A robot's forearm is turned by a small strain wave gear. This shaft brings the torque from the gear's cup to the forearm hub, through a chamber full of cable. z = 0 is the cup's seat, z forward; mm.

- **Cup:** bore Ø10, six M5 on Ø19 from 30°; two Ø3 spring pins on Ø21.5 at 120° and 300°, 5 deep.
- **Shaft seal:** 28 × 40 × 7, at z 2 to 9.
- **Cable chamber:** z 20 to 92; keep inside Ø28.
- **Bearing:** inner ring 70 bore, about 80 outside, z 102 to 115. Shaft and hub clamp it between them.
- **Hub:** rear face z 105, six M4 on Ø60 from 30°.
- **Harness:** passes through in a Ø16 × 10.5 rubber bush, 18.5 off the axis at 180°.

Torque: 19 N m rated, 43 peak, both ways. Twist here is felt at the torch. We build 1,000 a year.

Twist matters more than strength here, so the shaft is C45 steel, turned in one piece from Ø80 bar without a joint between stem and flange.

The stem is Ø20. At 43 N m it sees 16 × 43,000 / (π × 20³) = 27 MPa and winds up about 0.15° over its 76 mm. It leaves the cable 4 mm more room all round than asked. Behind it a Ø28 land, 18 mm long, runs in the seal. A Ø10 pilot centres the cup.

The Ø78 flange is 8 mm thick and bears on the bearing's inner ring only. Its Ø70 spigot ends at z 104.7, 0.3 mm short of the hub, so the six M4 screws squeeze the ring and not the two parts.

The bush's hole clears the stem by 0.5 mm.

The model, in CadQuery:

```python
"""Roll shaft. z runs forward as in the brief, but the cup's seat, the brief's z = 0, lies at z = 78 here."""

import math
import cadquery as cq

EDGE = 0.5
DRILL_POINT = 140
PLAY = 0.04
PITCH = {3: 0.5, 4: 0.7, 5: 0.8, 6: 1, 8: 1.25}
TAP_DRILL = {3: 2.5, 4: 3.3, 5: 4.2, 6: 5, 8: 6.8}
CLEAR = {3: 3.4, 4: 4.5, 5: 5.5, 6: 6.6, 8: 9}
NIP = 0.3  # stays open between two parts that clamp a bearing's ring, so that their screws load the ring
WAVE_17_DEPTH = 21.5
WAVE_17_BOSS_CIRCLE, WAVE_17_BOSS_ANGLE = 19, 30
WAVE_17_BOSS_SCREW, WAVE_17_BOSS_BORE = 5, 10
BOSS_PIN_CIRCLE, BOSS_PIN, BOSS_PIN_SUNK = 21.5, 3, 5  # two spring pins between the six screws of a size 17 cup, which its pilot centres

TUBE_FRONT = 195
ROLL_SPLINE_X = 56.5
ROLL_SEAL = (28, 40, 7)
ROLL_BEARING = (70, 100, 13)
RETAINER_SPIGOT = 2
ROLL_OUTPUT_X = ROLL_SPLINE_X + WAVE_17_DEPTH
ROLL_BEARING_X = TUBE_FRONT - RETAINER_SPIGOT - ROLL_BEARING[2]
ROLL_STEM = 20
ROLL_FLANGE = 78
ROLL_FRONT_X = ROLL_BEARING_X + 3 - NIP
ROLL_CABLE_HOLE = (-18.5, 0)
CABLE_BUSH = (7.5, 16, 10.5)  # split; it is put round the laid harness through the casing's window, and grips it when pushed home


def blind_hole(d, depth, core, drilled):
    """A tapped or reamed hole going up from z = 0, with the drilled hole and its point beyond it."""
    tip = core / 2 / math.tan(math.radians(DRILL_POINT / 2))
    return (
        cq.Workplane("XZ")
        .polyline([(0, 0), (d / 2, 0), (d / 2, depth), (core / 2, depth), (core / 2, drilled), (0, drilled + tip)])
        .close()
        .revolve(360, (0, 0), (0, 1))
        .val()
    )


# turned body: pilot, seal seat, stem, flange and bearing seat
pilot, seal, stem, flange, bearing = (
    d / 2 for d in (WAVE_17_BOSS_BORE - PLAY, ROLL_SEAL[0], ROLL_STEM, ROLL_FLANGE, ROLL_BEARING[0])
)
piece = (
    cq.Workplane("XZ")
    .polyline([
        (0, ROLL_OUTPUT_X - 3),
        (pilot - EDGE, ROLL_OUTPUT_X - 3),
        (pilot, ROLL_OUTPUT_X - 3 + EDGE),
        (pilot, ROLL_OUTPUT_X),
        (seal - EDGE, ROLL_OUTPUT_X),
        (seal, ROLL_OUTPUT_X + EDGE),
        (seal, 96 - EDGE),
        (seal - EDGE, 96),
        (stem, 96),
        (stem, ROLL_BEARING_X - 8),
        (flange - EDGE, ROLL_BEARING_X - 8),
        (flange, ROLL_BEARING_X - 8 + EDGE),
        (flange, ROLL_BEARING_X - EDGE),
        (flange - EDGE, ROLL_BEARING_X),
        (bearing, ROLL_BEARING_X),
        (bearing, ROLL_FRONT_X - EDGE),
        (bearing - EDGE, ROLL_FRONT_X),
        (0, ROLL_FRONT_X),
    ])
    .close()
    .revolve(360, (0, 0), (0, 1))
)

# hub screw holes and cable hole, through the flange
front = cq.Workplane("XY", origin=(0, 0, ROLL_FRONT_X))
piece = piece.copyWorkplane(front).polarArray(30, 30, 360, 6).hole(CLEAR[4], 12)
piece = (
    piece.copyWorkplane(front)
    .pushPoints([ROLL_CABLE_HOLE])
    .cskHole(CABLE_BUSH[1], CABLE_BUSH[1] + 1, 90, 12)
)

# flexspline threads and dowel holes
seat = cq.Workplane("XY", origin=(0, 0, ROLL_OUTPUT_X))
thread = blind_hole(WAVE_17_BOSS_SCREW, 8, TAP_DRILL[WAVE_17_BOSS_SCREW], 8 + 3 * PITCH[WAVE_17_BOSS_SCREW])
dowel = blind_hole(BOSS_PIN, BOSS_PIN_SUNK, BOSS_PIN - 0.2, BOSS_PIN_SUNK + 1)
threads = seat.polarArray(WAVE_17_BOSS_CIRCLE / 2, WAVE_17_BOSS_ANGLE, 360, 6).eachpoint(
    lambda loc: thread.moved(loc), useLocalCoordinates=True
)
dowels = seat.polarArray(BOSS_PIN_CIRCLE / 2, 120, 360, 2).eachpoint(
    lambda loc: dowel.moved(loc), useLocalCoordinates=True
)

result = piece.cut(threads).cut(dowels)
```
